Part: the small gear between a feed motor and its feed screw. Each splicer has two, so 2,400 a year.

Take the motor's mounting face as datum. The shaft is 3 mm across and ends 10 out, with a flat 1 mm from its axis that starts 2 out. The screw carries a 36-tooth wheel, module 0.5, 20 degree pressure angle, on an axis 13.5 away. The wheel is 3 wide and travels along its axis as the screw turns, so its faces sweep from 6 to 12.5 out. It must stay in full mesh throughout. A plate covers the first 3.04.

When the stage runs against its stop, the wheel may need 20 N·mm. The gear slides on last, after the screw is in place.

The centre distance settles the teeth: 2 x 13.5 / 0.5 − 36 = 18. That is above the 17 at which 20 degree teeth start to be undercut, and it halves the speed.

The width follows from the wheel's travel. The pinion runs from 5.5 to 12.5 out, so its 7 mm cover the whole sweep. It reaches 2.5 past the end of the shaft, which leaves 4.5 of shaft inside it.

Load is small. 20 N·mm at the wheel's 9 mm radius is 2.2 N on a tooth, or 2.2 / (3 x 0.5 x 0.3) = 5 MPa. Free-cutting brass is ample, and it turns and hobs easily.

The bore is a broached D, 3.04 across with its flat 1.02 from the axis. It slides on by hand, is driven by the flat and is bonded there, so there is no set screw to reach.

The part in CadQuery (millimetres):

```python
"""Pinion. z runs outward along the shaft from the gear's inner end, which lies 5.5 out from the motor's mounting face."""

from math import acos, cos, pi, radians, sin, sqrt, tan
import cadquery as cq

MODULE = 0.5
PINION_TEETH = 18
BACKLASH = 0.05
PINION_W = 7
PINION_BORE = 3.04
SHAFT_FLAT = 1


def gear_plan(teeth):
    """Involute teeth of 20 degrees, the first on +x."""
    pitch = MODULE * teeth / 2
    base, root, tip = pitch * cos(radians(20)), pitch - 1.25 * MODULE, pitch + MODULE
    involute = lambda r: tan(a := acos(min(base / r, 1))) - a
    half = lambda r: (pi * MODULE / 2 - BACKLASH) / (2 * pitch) + involute(pitch) - involute(r)
    polar = lambda r, a: (r * cos(a), r * sin(a))
    point = lambda r, k, s: polar(r, 2 * pi * k / teeth + s * half(r))
    radii = (root, pitch - 0.6 * MODULE, pitch, pitch + MODULE / 2, tip)
    plan = cq.Workplane("XY").moveTo(*point(root, 0, -1))
    for k in range(teeth):
        plan = (
            plan.spline([point(r, k, -1) for r in radii[1:]], includeCurrent=True)
            .threePointArc(polar(tip, 2 * pi * k / teeth), point(tip, k, 1))
            .spline([point(r, k, 1) for r in radii[-2::-1]], includeCurrent=True)
            .threePointArc(polar(root, 2 * pi * (k + 0.5) / teeth), point(root, (k + 1) % teeth, -1))
        )
    return plan.close()


def pinion_bore():
    """It slides onto the shaft's flat, and is bonded there."""
    r, x = PINION_BORE / 2, SHAFT_FLAT + 0.02
    y = sqrt(r**2 - x**2)
    return cq.Workplane("XY").moveTo(x, y).threePointArc((-r, 0), (x, -y)).close()


pinion = gear_plan(PINION_TEETH).extrude(PINION_W).cut(pinion_bore().extrude(PINION_W))

result = pinion
```
